Design the piece that joins a lidar to the top of a delivery robot's mast. Heights are above the floor, plan positions from the mast's axis.

The mast is a tube of 70 × 30 mm outside and 64 × 24 mm inside, and ends at 902 mm. Two M3 countersunk screws come through its broad +y wall at x = ±22, height 890. The lidar stands on a round plate, 94 mm across and 3 mm thick, with its underside at 953 mm and four M3 screws on an 82 mm circle, on the x and y axes. Four screw heads, 1.7 mm high, project below the plate at (±24, ±18). A trim ring of 112 mm rests on the rim at 978 mm; its 103.5 mm skirt reaches down to 968.5 mm and is held by three radial M3 countersunk screws at 973 mm, one of them at +y. The lidar's 5 mm cable comes up the mast. People may push the lidar with 100 N at about 1,000 mm. Thirty are needed a year.

The shape must change from a flat tube to a round cup within 50 mm, with a cable way inside. That is awkward to mill and too few to mould, so it is printed in PA12 powder and painted.

A plug of 63.5 × 23.5 mm enters the tube by 24 mm, with 0.25 mm of play per side. The push bends it with 100 × 98 = 9.8 N m, which gives about 2 MPa around the cable way, so plastic is enough. Above it the neck swells into a cup of 112 mm.

The cup's floor is at 953 mm, with a 98 mm bore round the plate. Four 7 mm pockets, 2.5 mm deep, clear the screw heads. The bore widens to 104 mm at the rim for the ring's skirt. Threads in printed nylon wear, so the plate and neck screws get 4 mm holes for M3 inserts. The cable way opens from 26 × 14 mm to 33.4 × 41.6 mm at the floor, which leaves room to bend the cable.

CAD program (CadQuery, mm):

```python
"""Mast head."""

import cadquery as cq

MAST_W = 70
MAST_D = 30
MAST_WALL = 3
MAST_R = 4
MAST_TOP = 902
HEAD_D = 112
HEAD_LOW = 950
HEAD_TOP = 978
LIDAR_Z = 956
LIDAR_HOLES, LIDAR_PLATE_T, LIDAR_PLATE_PCD = (24, 18), 3, 82
LIDAR_FLOOR = LIDAR_Z - LIDAR_PLATE_T
CLEAR = {2: 2.4, 2.5: 2.9, 3: 3.4, 4: 4.5, 5: 5.5, 6: 6.6, 8: 9}


def corners(x, y):
    return [(i * x, j * y) for i in (1, -1) for j in (1, -1)]


def half_section(points):
    """Radius and height of each corner of a round piece, from (diameter, height)."""
    return [(d / 2, z) for d, z in points]


def sunk(m, depth):
    """Clearance hole for an ISO 10642 screw, head flush with the +Y side of the head."""
    head, bore = 2.24 * m, CLEAR[m]
    return (
        cq.Workplane("XY", origin=(0, HEAD_D / 2, HEAD_TOP - 5))
        .polyline(half_section([(0, 1), (head + 2, 1), (bore, (bore - head) / 2), (bore, -depth), (0, -depth)]))
        .close()
        .revolve(360, (0, 0), (0, 1))
    )


def level(z, w, d, r):
    return cq.Sketch().rect(w, d).vertices().fillet(r).reset().moved(cq.Location(cq.Vector(0, 0, z)))


def mast_section(inset=0, z=0):
    return level(z, MAST_W - 2 * inset, MAST_D - 2 * inset, max(MAST_R - inset, 1))


neck = [(MAST_TOP, MAST_W, MAST_D, MAST_R), (MAST_TOP + 10, 71, 38, 12), (MAST_TOP + 24, 75, 60, 27), (HEAD_LOW - 8, 82, 81, 40)]
head = cq.Workplane(obj=cq.Solid.makeLoft([level(*row).wires().val() for row in neck]))
bowl = (
    cq.Workplane("XZ")
    .polyline(half_section([(0, HEAD_LOW - 9), (78, HEAD_LOW - 9), (HEAD_D - 10, HEAD_LOW - 2), (HEAD_D - 4, HEAD_LOW + 3), (HEAD_D, HEAD_TOP - 10), (HEAD_D, HEAD_TOP), (0, HEAD_TOP)]))
    .close()
    .revolve(360, (0, 0), (0, 1))
)
plug = cq.Workplane("XY").placeSketch(mast_section(MAST_WALL + 0.25, MAST_TOP - 24)).extrude(24)
head = head.union(bowl).union(plug)

top = cq.Workplane("XY", origin=(0, 0, HEAD_TOP))
head = head.cut(top.circle((HEAD_D - 8) / 2).extrude(-10))
head = head.cut(top.circle((HEAD_D - 14) / 2).extrude(LIDAR_FLOOR - HEAD_TOP))

# cable way
cable_way = (
    cq.Workplane("XY")
    .placeSketch(level(MAST_TOP - 25, 26, 14, 5), level(MAST_TOP + 4, 26, 14, 5), level(LIDAR_Z + 1, 34, 44, 14))
    .loft(ruled=True)
)
head = head.cut(cable_way)

floor = cq.Workplane("XY", origin=(0, 0, LIDAR_FLOOR))
head = head.cut(floor.pushPoints(corners(*LIDAR_HOLES)).circle(7 / 2).extrude(-2.5))
head = head.cut(floor.polarArray(LIDAR_PLATE_PCD / 2, 0, 360, 4).circle(4 / 2).extrude(-7))

neck_screws = (
    cq.Workplane("XZ", origin=(0, MAST_D / 2 - MAST_WALL, MAST_TOP - 12))
    .pushPoints([(-22, 0), (22, 0)])
    .circle(4 / 2)
    .extrude(10)
)
head = head.cut(neck_screws)

ring_screw = sunk(3, 5)
for angle in (0, 120, 240):
    head = head.cut(ring_screw.rotate((0, 0, 0), (0, 0, 1), angle))

result = head
```
